- Rear wall of a small gear housing that also carries a disc brake and its air cylinder.
- Datum: midway between two parallel shafts; y across, z up, in mm.
- Bearings, 28.575 outside diameter, flanges at the rear: (±25.44, 0).
- Front wall, 29.5 ahead, on M4 spacers at (±38, -44.5) and (±62, 0); 6 mm dowels at (±58, -44.5).
- Brake caliper, two M6 screws: (-25.4, -39.9) and (-70.5, -63.8).
- Disc guard behind, M4 screws: (±60, -26.5) and (±55, 23.5).
- Cylinder's tail post, M6 screw: (206.6, -33.5). The cylinder pushes along y with 94 N, 52.6 behind the rear face.
- Brake torque: 16 N m. The pads must stay square to the disc.
- Two a year.

Gears, disc and caliper must stay true to each other, so one plate locates them all. It is laser-cut from 6.35 mm 6061, and then the bearing seats, dowel holes and screw holes are finished in one set-up. The dowels line it up with the front wall.

The housing part is 140 mm wide. A lobe at the lower left reaches the outer caliper screw, and an arm on the right reaches the cylinder's post.

The cylinder decides the thickness. Its 94 N acts 55.8 mm behind the plate's middle and bends the arm with 5.2 N m. At the post's hole about 18 mm of width is left, which gives 5,200/(18 x 6.35²/6) = 43 MPa. The arm widens from 23 mm at its tip to 45 mm at its root, and its bending costs the cylinder about 0.8 mm of stroke.

The guard's screws get threads in the plate, so no nuts are needed inside the housing.

The model, in FreeCAD:

```python
"""Brake bracket. The housing's rear plate, with a lobe for the caliper and an arm for the brake cylinder.

x is the brief's y, y is its z, and z runs rearward from the middle of the plate's thickness.
Heights such as TOP_Z are counted from the floor under the robot; the two shafts lie at UPPER_Z.
"""

import math
import FreeCAD as App
import Part
from FreeCAD import Vector

INCH = 25.4
Z = Vector(0, 0, 1)
SIDES = {-1: "left", 1: "right"}
CLEAR = {3: 3.4, 4: 4.5, 5: 5.5, 6: 6.6}
QUARTER = 6.35
TUBE = INCH
HALF = TUBE / 2
RAIL_Y = 292.0  # from the robot's middle to its side rails; here it only places the lower spacers
INNER = RAIL_Y - HALF
POST_Y = INNER - HALF
TOP_Z = 50 * INCH
MODULE, MESH_PLAY = 1.27, 0.08  # 20 diametral pitch
CHAIN_25 = 6.35
BIG_BEARING = (28.575, 31.1, 7.9, 20.0)
PRESS = 0.02
SEAT_CHAMFER = 0.4
BIG_SEAT = BIG_BEARING[0] - PRESS
CROSS_GEAR = 40
LOWER_Z = 171.5
UPPER_Z = LOWER_Z + 180 * CHAIN_25
CROSS_Y = MODULE * CROSS_GEAR / 2 + MESH_PLAY / 2
CROSS_POSTS = [(s * y, z) for s in SIDES for y, z in ((POST_Y - 9 * INCH, TOP_Z), (62.0, UPPER_Z))]
PLATE_Y, PLATE_TOP, HOOD_SCREWS = 70.0, 1346.0, (55.0, 1338.0)
IS_RADII = (39.9, 78.1)
IS_PITCH = 51.0
IS_ANGLE = math.degrees(math.acos((IS_RADII[0] ** 2 + IS_RADII[1] ** 2 - IS_PITCH**2) / (2 * IS_RADII[0] * IS_RADII[1])))
CALIPER_BOLTS = [(-CROSS_Y - r * math.sin(math.radians(a)), UPPER_Z - r * math.cos(math.radians(a))) for r, a in zip(IS_RADII, (0, IS_ANGLE))]
GUARD_SCREWS = [(s * y, z) for s in SIDES for y, z in ((60.0, 1288.0), HOOD_SCREWS)]
HOUSING_DOWELS, DOWEL = [(s * 58.0, TOP_Z) for s in SIDES], (6.0, 40.0)
CALIPER_Z = 1241.0
LEVER_REACH = (5.0, 40.0)
BRAKE_CYLINDER = (22.2, 24.0, 1.5 * INCH, 207.0, 126.0, 6.35, 6.6)
BRAKE_ON = 20.0  # the pads bite with the rod so far out; the rest of the stroke follows their wear
BRAKE_EYE, BRAKE_Z = LEVER_REACH[0] - CROSS_Y, CALIPER_Z + LEVER_REACH[1]
BRAKE_TAIL = BRAKE_EYE + BRAKE_CYLINDER[3] + BRAKE_ON


def cones(points, way, d, depth):
    """Lead-ins and countersinks of 90 degrees, d across at points."""
    return [Part.makeCone(d / 2, d / 2 - depth, depth, Vector(*p), way) for p in points]


def lead_in(points, way, d):
    return cones(points, way, d + 2 * SEAT_CHAMFER, 2 * SEAT_CHAMFER)


def shaped(points, z=0.0, radius=4.0):
    """A face at height z through points (u, v) or (u, v, corner radius)."""
    corners = [Vector(p[0], p[1], z) for p in points]
    arcs = []
    for i, p in enumerate(points):
        r = p[2] if len(p) > 2 else radius
        corner = corners[i]
        back = (corners[i - 1] - corner).normalize()
        ahead = (corners[(i + 1) % len(corners)] - corner).normalize()
        half = back.getAngle(ahead) / 2
        inward = (back + ahead).normalize()
        reach = r / math.tan(half)
        arcs.append((corner + back * reach, corner + inward * (r / math.sin(half) - r), corner + ahead * reach))
    edges = []
    for i, (start, middle, finish) in enumerate(arcs):
        edges.append(Part.Arc(start, middle, finish).toShape())
        edges.append(Part.LineSegment(finish, arcs[(i + 1) % len(arcs)][0]).toShape())
    return Part.Face(Part.Wire(edges))


def plate(points, thickness, holes, radius):
    """A flat piece about z = 0 with its holes (u, v, diameter)."""
    blank = shaped(points, -thickness / 2, radius).extrude(Z * thickness)
    return blank.cut([Part.makeCylinder(d / 2, thickness, Vector(u, v, -thickness / 2)) for u, v, d in holes])


def cross_holes(seat, posts):
    return [(s * CROSS_Y, 0, seat) for s in SIDES] + [(y, z - UPPER_Z, posts) for y, z in CROSS_POSTS]


def housing_holes():
    return cross_holes(BIG_SEAT, CLEAR[4]) + [(y, z - UPPER_Z, DOWEL[0]) for y, z in HOUSING_DOWELS]


top, low, arm, end = PLATE_TOP - UPPER_Z, TOP_Z - HALF - UPPER_Z, BRAKE_Z - UPPER_Z, BRAKE_TAIL + 12
u, v = CALIPER_BOLTS[1][0], CALIPER_BOLTS[1][1] - UPPER_Z
outline = [(-PLATE_Y, top), (PLATE_Y, top), (PLATE_Y, -12, 8), (end, arm + 11.5), (end, arm - 11.5), (PLATE_Y, low, 8), (u + 30, low, 8), (u + 8, v - 11), (u - 11, v - 11, 8), (u - 11, v + 8, 8), (-PLATE_Y, v + 32, 8)]
screws = [(y, z - UPPER_Z, CLEAR[6]) for y, z in (*CALIPER_BOLTS, (BRAKE_TAIL, BRAKE_Z))]
part = plate(outline, QUARTER, housing_holes() + screws + [(y, z - UPPER_Z, 4) for y, z in GUARD_SCREWS], 4)
part = part.cut(lead_in([(s * CROSS_Y, 0, QUARTER / 2) for s in SIDES], Vector(0, 0, -1), BIG_SEAT))

result = part
Part.show(result)
```
